This is the hood over a sweeper's roller brush and its litter tray. Datum: the roller's axis, x rearward, z up, y 0 at mid length.

The roller is 80 mm across and 400 long. The tray behind it fills x 52 to 122.5 and z −25 to 78, and slides out sideways. It runs on a 3 mm steel floor whose rear edge must be held by the hood. Steel end plates, 3 mm thick, close the hood at y ±203.

On top stand two 8 mm suspension lugs at x 63, y ±81, two 4 mm lifting lugs at x 35, y 34.8 and 49.2, and a 40 mm suction pipe with a 37 mm bore at x 53, y 0. A rubber strip is fixed along the front at z −7, at y ±60 and ±180. The lift pulls with up to 500 N. Grit, damp. 1,500 a year.

Roller and tray sit side by side, so one sheet folded over both makes front, roof and rear wall. I use S235, 2 mm thick, laser cut, with three bends of 2 mm inside radius. It welds to the end plates, the lugs and the pipe, and is then painted against the damp.

The front wall passes 4 mm ahead of the bristles. A sloping panel then leads over the roller, 11 mm clear, to a roof 2 mm above the tray. The folds make a section about 100 mm deep between the end plates, which stiffens thin sheet against the lift's pull.

Slots in the roof take the tabs of the four lugs, notches in the rear wall's lower edge those of the tray's floor, and tabs on the roof's ends enter the end plates, so the welder needs little fixturing. The notches are open below, so the floor is held up until it is tacked. The rubber strip's screws go into four M3 clinch nuts. Both lower edges are broken on the mill, since hands reach them.

The part in build123d (millimetres):

```python
"""Roller housing. x points rearward and z up, as in the brief, but the roller's axis lies at x -213, z 74."""

import math
from build123d import *

LEFT, RIGHT = -1, 1
SIDES = (LEFT, RIGHT)
CLINCH_HOLE = {3: 4.2, 4: 5.4, 5: 6.4}
SHEET, PLATE, HEAVY, LUG = 2, 3, 4, 8
TAB, TAB_PLAY, TAB_SHORT = 24, 0.2, 0.3
SHORT_TAB = 14
ACTUATOR_Y = 42
ROLLER_LIFT = 42
HOUSING, HOUSING_HALF = [(-258, 58), (-258, 104), (-202, 155), (-89, 155), (-89, 47)], 203  # the sheet's middle line
HOUSING_TOP = HOUSING[2][1] + SHEET / 2
RUNNER = [(HOUSING[0][0] - 4, 58), (-230, 45)]  # the end plates' ramp, which lifts the hood over a threshold; at work their lower edge is 9 over the floor, and never under 3
ROOF_TABS, SILL_TABS = (-180, -122), (-140, 140)
SILL_X, SILL_Z = -164.5, RUNNER[1][1] + 1
SKIRT_SCREWS_Y, SKIRTS = (-180, -60, 60, 180), [(HOUSING[0][0] - SHEET / 2, 67), (SILL_X, 63)]
ARM_LENGTH = 120
ARM_Y = 85
ARM_PIVOT_X = -268
ARM_SWING = math.degrees(math.asin(ROLLER_LIFT / 2 / ARM_LENGTH))
ARM_END_X = ARM_PIVOT_X + ARM_LENGTH * math.cos(math.radians(ARM_SWING))
LIFT_X = -185
LIFT_FORK = 10.4
LIFT_TAB = LIFT_X + 7
HOSE_X = -160
HOSE_BORE = 40
SPIGOT_WALL = 1.5


def rod(at, way, d, length, draft=0.0):
    """A round bar from a point; with draft it grows wider along its way."""
    plane, wide = Plane(Vector(at), z_dir=way), d / 2 + length * math.tan(math.radians(draft))
    return Solid.make_cone(d / 2, wide, length, plane) if draft else Solid.make_cylinder(d / 2, length, plane)


def bores(points, way, d, depth):
    return [rod(p, way, d, depth) for p in points]


def folded(plane, line, t, start, end):
    """Bent sheet: its middle line in a plane, bends of one thickness' radius inside, pushed from start to end."""
    line = [Vector(*p) for p in line]
    ways = [(b - a).normalized() for a, b in zip(line, line[1:])]
    lefts = [Vector(-w.Y, w.X) for w in ways]
    mitres = [lefts[0], *((a + b) / (1 + a.dot(b)) for a, b in zip(lefts, lefts[1:])), lefts[-1]]
    faces = {s: [p + m * (s * t / 2) for p, m in zip(line, mitres)] for s in (1, -1)}
    section = Face(Wire.make_polygon(faces[1] + faces[-1][::-1]))
    for k, (a, b) in enumerate(zip(ways, ways[1:]), 1):
        for s in (1, -1):
            section = section.fillet_2d(t if s * a.cross(b).Z > 0 else 2 * t, [section.vertices().sort_by_distance(faces[s][k])[0]])
    return Solid.extrude(plane.offset(start) * section, plane.z_dir * (end - start))


def tabs(middles, edge, thick, length=TAB, upright=False):
    """Tabs on a level or upright edge of a sketch, for slots in a plate that is so thick."""
    reach = 2 * (thick - TAB_SHORT)
    with Locations([(edge, m) if upright else (m, edge) for m in middles]):
        Rectangle(*((reach, length) if upright else (length, reach)))


DOWN = Vector(0, 0, -1)
ASTERN = Vector(1, 0, 0)
SIDE_VIEW = Plane.XZ  # sketches in it are (x, z), and its normal is -y


def skirt_screws(x, z):
    return [Vector(x, y, z) for y in SKIRT_SCREWS_Y]


with BuildPart() as housing:
    add(folded(SIDE_VIEW, HOUSING, SHEET, -HOUSING_HALF, HOUSING_HALF))
    with BuildSketch(Plane.XY.offset(HOUSING_TOP)):
        for side in SIDES:
            tabs(ROOF_TABS, side * HOUSING_HALF, PLATE, SHORT_TAB)
    extrude(amount=-SHEET)
    pockets = [(ARM_END_X, s * (ARM_Y - LUG / 2), TAB, LUG) for s in SIDES] + [(LIFT_TAB, ACTUATOR_Y + s * (LIFT_FORK + HEAVY) / 2, SHORT_TAB, HEAVY) for s in SIDES]
    for x, y, length, width in pockets:
        with Locations((x, y, HOUSING[2][1])):
            Box(length + TAB_PLAY, width + TAB_PLAY, SHEET, mode=Mode.SUBTRACT)
    with Locations([(HOUSING[-1][0], y, SILL_Z + PLATE / 2) for y in SILL_TABS]):
        Box(SHEET, TAB + TAB_PLAY, PLATE + TAB_PLAY, mode=Mode.SUBTRACT)
    add(bores(skirt_screws(*SKIRTS[0]), ASTERN, CLINCH_HOLE[3], SHEET) + [rod((HOSE_X, 0, HOUSING_TOP), DOWN, HOSE_BORE - 2 * SPIGOT_WALL, SHEET)], mode=Mode.SUBTRACT)

result = housing.part
```
